- A rotary feed-through sits on a robot's tool flange. This part keeps its outer ring from turning with the tool.
- Fixed side: two M5 cover screws on a flat cover, at (0, −31.75) and (0, 31.75) mm.
- Ring side: a flat lug with two M6 threads at (68, 0) and (68, 35) mm.
- Both seats look the same way and are nominally flush, but may differ by a few tenths of a millimetre.
- The feed-through has bearings of its own; they must not be forced out of line.
- Drag of the ring: allow 10 N m about the tool's axis, which lies 129 mm behind the seats. The force acts along the line of the two M5 screws, in either direction.
- Painted, in a dusty hall. One on each of 1,500 robots a year.

The part must be stiff against the ring's drag and soft across the seats. A thin flat plate does both: the drag, 10 / 0.129 = 78 N, acts in its plane, while a difference between the seats bends it out of its plane.

It is laser-cut from 1 mm mild steel and needs no bend, since the seats are flush. A sheet of 3 mm is too thick to be soft: even if all 68 mm between the two rows of screws bend, at a mean width of 67 mm and with both ends held flat, a step of 0.3 mm between the seats takes 210,000 × 67 × 3³ × 0.3 / 68³ = 360 N, and the ring's bearings would have to bear it. The 1 mm sheet takes 13 N by the same sum, and at most 210,000 × 67 × 1³ × 0.3 / 43³ = 53 N, as 43 mm lie free between the cover's edge and the lug; even this is less than the drag. The screws are M5 x 16 and M6 x 10, as M5 x 20 and M6 x 12, which suit a 3 mm sheet, would go to the ends of their threads here. The outline is a belt round the four screws with 9 mm corners, which leaves nearly 6 mm of steel beside the M6 holes. The plate is 35 mm or more between holes at each end, so the in-plane stress from 78 N is negligible.

The holes are plain clearance holes, 5.5 and 6.6 mm. The arm finds its place on both seats before the screws are tightened, and so doesn't pull the ring sideways.

The part in build123d (millimetres):

```python
"""Torque arm. It lies on the seats at z = 0; the brief's origin, midway between the M5 holes, is at x = 159 here."""

import math
from dataclasses import dataclass, replace
from types import SimpleNamespace as Sizes
from build123d import *

FLANGE_X = 215
METRIC = {3: (0.5, 5.5, 2.5, 3.4, 6.5), 4: (0.7, 7, 3, 4.5, 8), 5: (0.8, 8.5, 4, 5.5, 10), 6: (1, 10, 5, 6.6, 11), 8: (1.25, 13, 6, 9, 15),
          10: (1.5, 16, 8, 11, 18), 12: (1.75, 18, 10, 13.5, 20), 16: (2, 24, 14, 17.5, 26)}


def side(y, x=0, z=0, way=1):
    """A work plane that looks left, or right; its own x points up."""
    return Plane((x, y, z), (0, 0, 1), (0, way, 0)).location


def up(z):
    return Pos(0, 0, z)


def polar(radius, angle):
    return radius * math.cos(math.radians(angle)), radius * math.sin(math.radians(angle))


def on_circle(d, angles):
    return tuple(polar(d / 2, angle) for angle in angles)


CENTRE = ((0, 0),)


@dataclass(frozen=True)
class Screws:
    """Socket screws whose heads bear on the plane `seat`, and which pass through `grip` into the tapped piece."""
    d: int
    length: float
    grip: float
    spots: tuple
    seat: Location

    def on(self, place):
        return replace(self, seat=place * self.seat)


WHEEL = (2, 52, 15)  # module, teeth, width: two such gears run under the cover
IDLER_X = WHEEL[0] * WHEEL[1]
CHEEK_Y = (77, 122)
GEAR_COVER_T = 6
GASKET_SQUEEZED = 0.8
COVER_FACE = CHEEK_Y[1] + GASKET_SQUEEZED + GEAR_COVER_T
GEAR_COVER_SCREWS = Screws(5, 16, GEAR_COVER_T, tuple((x + dx, dy) for x, angles in ((0, (90, 150, 210, 270)), (IDLER_X, (270, 330, 30, 90))) for dx, dy in on_circle(127, angles)), up(GEAR_COVER_T))
FEED = Sizes(rotor=150, high=50, bore=30, spigot=50, ring=186, span=(2, 22), rib=(154, 6), lug=(-15, 50), outlets=37)
FEED_MIDDLE = sum(FEED.span) / 2
TORQUE_ARM = Sizes(thick=1, corner=9)  # so thin that it gives by the tenths that its seats differ
LUG_SCREWS = Screws(6, 10, TORQUE_ARM.thick, ((0, 35), (0, 0)), side(COVER_FACE + TORQUE_ARM.thick, z=FEED_MIDDLE))
TORQUE_ARM_SCREWS = Screws(5, 16, TORQUE_ARM.thick, GEAR_COVER_SCREWS.spots[5:7], up(TORQUE_ARM.thick))
CUTS = []


def note(kind, what, at=Pos(), spots=CENTRE, **sizes):
    CUTS.append(Sizes(kind=kind, what=what, at=at, spots=spots, **sizes))


def belt(discs):
    """The outline that a belt takes anticlockwise round discs (x, y, r); a negative r makes a hollow corner."""
    spans, edges = [], []
    for (x0, y0, r0), (x1, y1, r1) in zip(discs, discs[1:] + discs[:1]):
        out = Vector(polar(1, math.degrees(math.atan2(y1 - y0, x1 - x0) - math.acos((r0 - r1) / math.hypot(x1 - x0, y1 - y0)))))
        spans.append((Vector(x0, y0) + out * r0, Vector(x1, y1) + out * r1))
    for (start, stop), (onward, _) in zip(spans, spans[1:] + spans[:1]):
        edges += [Edge.make_line(start, stop), Edge.make_tangent_arc(stop, stop - start, onward)]
    return Face(Wire(edges))


def plate(face, thick):
    """A piece cut from sheet."""
    extrude(face, thick, dir=(0, 0, 1))
    note("plate", "Blank", face=face, thick=thick)


def pierced(face, *holes):
    """A flat with holes (diameter, spots)."""
    return face.make_holes([Wire.make_circle(d / 2).moved(Pos(spot)) for d, spots in holes for spot in spots])


def clearing(screws):
    return METRIC[screws.d][3], screws.spots


lug, (lower, upper) = [(FLANGE_X + FEED_MIDDLE, y) for _, y in LUG_SCREWS.spots], TORQUE_ARM_SCREWS.spots
face = belt([(*spot, TORQUE_ARM.corner) for spot in (lower, lug[1], lug[0], upper)])
with BuildPart() as part:
    plate(pierced(face, clearing(TORQUE_ARM_SCREWS), (METRIC[LUG_SCREWS.d][3], lug)), TORQUE_ARM.thick)

result = part.part
```
